Between a small robot's chest and its head, this part turns 80° each way on a pan servo and carries the tilt servo for a head of about 60 g. The datum is the pan horn's face, z up, x sideways, with M2 threads in the horn at x ±7. The head of the horn's own screw stands in the middle of that face and needs an opening of 5 mm. The tilt axis runs along x at z 21. The head's two cheeks have inner faces at x ±18.5: one is driven by the tilt servo's horn at x 18.5, the other turns on a bush held by an M3 screw from a face at x -17.5. The servo's ears are 15 behind its horn face. Its body, 22.8 x 12.2 and 15.9 deep below the ears, stands with its long end up; the 1.6 mm ear screws are 27.8 apart. Leads for camera, speakers and servo rise from the chest, 11 mm in front of the pan axis. Twenty-five are needed each year.

The head is light, so plastic is enough, and the part is mostly a holder for an awkwardly placed servo. I sinter it in PA12 as one piece: a tray with two posts.

The tray is 32 mm square and 8 mm high with 1.5 mm walls. Two screws through its floor hold it on the pan horn. The head of the horn's own screw would hold a flat underside off the horn by its height, about 1.5 mm, so the underside has a recess on the pan axis, 5 mm in diameter and 2 mm deep. It runs 0.5 mm into the foot of the servo post, whose face at x -2.5 it would just touch, with no wall left there. A boss round the foot, 8 mm in diameter and 3.5 mm high from the underside, therefore keeps 1.5 mm of plastic beside the recess and over it, and stands 1 mm clear of the 4 mm heads of the two screws. A slot 18 x 5.5 mm in front of the axis passes the leads, close enough in that even the speakers' leads, 6 mm to each side of the middle, are drawn only 16 mm aside when the head pans 80°; the leads need up to that much slack in the chest.

The servo post is 6 mm thick and surrounds the servo body just behind its ears, with 2.1 mm of wall on each side. A notch in the pocket lets the fixed lead go through first.

The servo supports the head on one side only. The second post therefore stands 3 mm thick at the other side, behind the servo's back, with a 10 mm boss and an M3 heat-set insert on the tilt axis. The head then hangs between two bearings.

The part in build123d (millimetres):

```python
"""Neck. A tray on the pan horn, with a post for the tilt servo and another for the idler."""

import math
from build123d import *

WALL = 1.5  # floor and walls of the tray
M2_CLEAR = 2.4
INSERT_D = 4.0
PILOT_DEPTH = 7.0
BOSS_D = 10.0
MICRO_L, MICRO_W, MICRO_NOSE = 22.8, 12.2, 6.1
MICRO_DOWN = 15.9
EAR_PITCH = 27.8
MICRO_HORN = 15.0
MICRO_HORN_HOLE = 7.0
MICRO_MID = MICRO_NOSE - MICRO_L / 2
EAR_HOLES = (MICRO_MID - EAR_PITCH / 2, MICRO_MID + EAR_PITCH / 2)
MICRO_FAR, MICRO_PLAY = MICRO_L - MICRO_NOSE, 0.3
MICRO_SHIFT, MICRO_NOTCH = 0.6, (0.8, 4.6)  # it goes in so far toward its long end, while its 1.3 x 3.9 lead passes a notch of this depth and width
EAR_PILOT = 1.3
TILT_UP = 21.0
NECK_W, NECK_H, NECK_R = 16.0, 8.0, 3.0
HORN_SCREW_D, HORN_SCREW_H = 5.0, 2.0  # recess for the head of the pan horn's own screw
HEAD_IN = 18.5
X = Vector(1, 0, 0)
Z = Vector(0, 0, 1)
SIDE = Plane.YZ
TOP = Plane.XY
BOTH = (-1, 1)
CUT = Mode.SUBTRACT
ON_END = (Align.CENTER, Align.CENTER, Align.MIN)


def outline(plane, arcs, inset=0.0):
    """A sketch of arcs joined by their common tangents."""
    arcs = [(Vector(a[0], a[1]), a[2] - inset if a[2:] and a[2] else 0) for a in arcs]
    normals = [math.atan2((b - a).Y, (b - a).X) - math.acos((r - s) / (b - a).length) for (a, r), (b, s) in zip(arcs, arcs[1:] + arcs[:1])]
    on = lambda arc, angle: arc[0] + Vector(math.cos(angle), math.sin(angle)) * arc[1]
    with BuildSketch(plane) as sketch:
        with BuildLine():
            for k, arc in enumerate(arcs):
                start, end, way = normals[k - 1], normals[k], math.copysign(1, arc[1])
                if arc[1]:
                    ThreePointArc(on(arc, start), on(arc, start + way * (way * (end - start) % math.tau) / 2), on(arc, end))
                Line(on(arc, end), on(arcs[(k + 1) % len(arcs)], end))
        make_face()
    return sketch.sketch


def panel(u0, u1, v0, v1, r):
    """The arcs of a rectangle with round corners."""
    return [(u0 + r, v0 + r, r), (u1 - r, v0 + r, r), (u1 - r, v1 - r, r), (u0 + r, v1 - r, r)]


def plate(plane, arcs, start, end, inset=0.0, mode=Mode.ADD):
    """Extrudes an outline between two distances from its plane."""
    extrude(outline(plane.offset(start), arcs, inset), amount=end - start, dir=plane.z_dir, mode=mode)


def pins(plane, spots, d, start, end, mode=Mode.ADD):
    """Round bosses at spots of a plane, between two distances from it."""
    with Locations(plane.offset(min(start, end))), Locations(*spots):
        Cylinder(d / 2, abs(end - start), align=ON_END, mode=mode)


def holes(plane, spots, d, start, end):
    pins(plane, spots, d, start, end, CUT)


def micro_seat(ears):
    """The pocket, lead notch and pilot holes under a micro servo whose ears lie on that plane."""
    w, (deep, wide) = MICRO_W / 2 + MICRO_PLAY, MICRO_NOTCH
    plate(ears, panel(-MICRO_FAR - MICRO_SHIFT - 0.2, MICRO_NOSE + MICRO_PLAY, -w, w, 0), -MICRO_DOWN - MICRO_PLAY, 0, mode=CUT)
    plate(ears, panel(0, MICRO_NOSE + deep, -wide / 2, wide / 2, 0.5), -MICRO_DOWN - MICRO_PLAY, 0, mode=CUT)
    holes(ears, [(x, 0) for x in EAR_HOLES], EAR_PILOT, -PILOT_DEPTH, 0)


TILT_EARS = HEAD_IN - MICRO_HORN

z = TILT_UP
half = [(6.5, 0), (6.5, z - 11), (5.5, z - 5.5, 3), (5.5, z + 16, 3)]
with BuildPart() as neck:
    plate(TOP, panel(-NECK_W, NECK_W, -NECK_W, NECK_W, NECK_R), 0, NECK_H)
    plate(TOP, panel(-NECK_W, NECK_W, -NECK_W, NECK_W, NECK_R), WALL, NECK_H, WALL, CUT)
    plate(SIDE, half + [(0, z + 19.5, 4)] + [(-a[0], *a[1:]) for a in reversed(half)], TILT_EARS + 1 - PILOT_DEPTH, TILT_EARS)
    micro_seat(Plane((TILT_EARS, 0, z), x_dir=-Z, z_dir=X))
    plate(SIDE, [(-7, 0), (7, 0), (0, z, 6)], -NECK_W, 3 - NECK_W)
    pins(SIDE, [(0, z)], BOSS_D, 1 - HEAD_IN, -NECK_W)
    holes(SIDE, [(0, z)], INSERT_D, -HEAD_IN, 4 - NECK_W)
    holes(TOP, [(s * MICRO_HORN_HOLE, 0) for s in BOTH], M2_CLEAR, 0, WALL)
    pins(TOP, [(0, 0)], HORN_SCREW_D + 2 * WALL, 0, HORN_SCREW_H + WALL)  # keeps a wall round the recess, which reaches the post's face
    holes(TOP, [(0, 0)], HORN_SCREW_D, 0, HORN_SCREW_H)
    plate(TOP, panel(-9, 9, 8, 13.5, 2.5), 0, WALL, mode=CUT)  # for the leads

result = neck.part
```
